- The four fingers of a greeting robot's left hand. They only gesture, but visitors will take hold of them.
- Datum: the middle of the palm's lower face, an oval 18 mm thick and 40 mm across the hand.
- The palm has a pocket there, 7.3 by 22.3 mm and 9.1 mm deep, the long side across the hand.
- The thumb is a separate part.
- The fingertips should hang about 35 to 40 mm below the palm, relaxed, with no sharp ends.
- Load: pulled forward or back, the arm gives way at 7 N at the fingertips. Sideways it can't give: allow for a visitor's firm 30 N there. One finger may take all of it.
- White painted surface, indoors, often touched.
- 100 a year.

Nothing here moves, so all four fingers can be one piece. With gaps this narrow and a bend in each finger, a mould would be costly for 100 a year. Laser-sintered PA12 needs none and is tough enough to be grabbed.

A 6 mm knuckle continues the palm's oval. From it hang four solid fingers, 8 mm thick at a pitch of 9.2 mm, with lengths of 33, 37, 35 and 32 mm, each with one soft bend and a rounded tip. The tips end 36, 40, 38 and 35 mm below the palm.

Lengths of 30, 34, 32 and 26 mm would leave the first finger 2 mm and the little finger 6 mm short of the 35 mm asked for. And as each finger leans 4 mm forward whatever its length, the little one comes closest to its neighbour near its tip. At 8.6 mm thick, a little finger of 26 mm would come within 0.05 mm there, and even one of 32 mm within 0.3 mm, close enough to fuse in sintering. At 8 mm thick, over 0.8 mm stays between them.

The worst pull, sideways, bends the longest with 30 × 37 = 1110 N mm, or 22 MPa, about half of the 45 MPa that sintered PA12 bears. A sideways tug of 60 N on one fingertip could still snap it.

A tenon, 7 by 22 mm and 9 mm high, enters the palm's pocket with 0.15 mm round it for glue. Being oblong, it also keeps the fingers from twisting.

The part in build123d (millimetres):

```python
"""Left fingers, as they hang on the robot: the middle of the palm's lower face is at (203, -21, 642), z points up, y runs across the hand and -y is forward."""

import functools
from build123d import *

PALM = [(642, 203, -21, 9, 20), (662, 203, -18, 16, 23), (688, 204, -13, 23, 24)]
FINGER_D, FINGER_PITCH, FINGER_LENGTHS = 8, 9.2, (33, 37, 35, 32)


def block(x, y, z):
    """A box between three pairs of limits."""
    return Solid.make_box(*(abs(b - a) for a, b in (x, y, z)), Plane((min(x), min(y), min(z))))


def finger(points, d):
    """A finger with one bend and a round tip."""
    with BuildPart() as part:
        with BuildLine() as bone:
            FilletPolyline(*points, radius=14)
        with BuildSketch(Plane(points[0], z_dir=bone.line % 0)):
            Circle(d / 2)
        sweep()
        fillet(part.faces().filter_by(GeomType.PLANE).sort_by(Axis.Z)[0].edges(), d / 2 - 0.8)
    return part.part


def tenon(grow):
    z, x, y, *_ = PALM[0]
    return block((x - 3.5 - grow, x + 3.5 + grow), (y - 11 - grow, y + 11 + grow), (z - 1, z + 9 + grow))


@functools.cache
def make_left_fingers():
    z, x, y, a, b = PALM[0]
    with BuildPart() as part:
        with BuildSketch(Plane((x, y, z))):
            Ellipse(a, b)
        with BuildSketch(Plane((x, y - 0.5, z - 6))):
            Ellipse(a - 1, b + 0.5)
        loft()
        add(tenon(0))
        for k, length in enumerate(FINGER_LENGTHS):
            root = Vector(x, y - 0.5 + (k - 1.5) * FINGER_PITCH, z - 3)
            add(finger([root, root + (2.5, -2, -length / 2), root + (-2, -4, -length)], FINGER_D))
    return part.part


result = make_left_fingers()
```
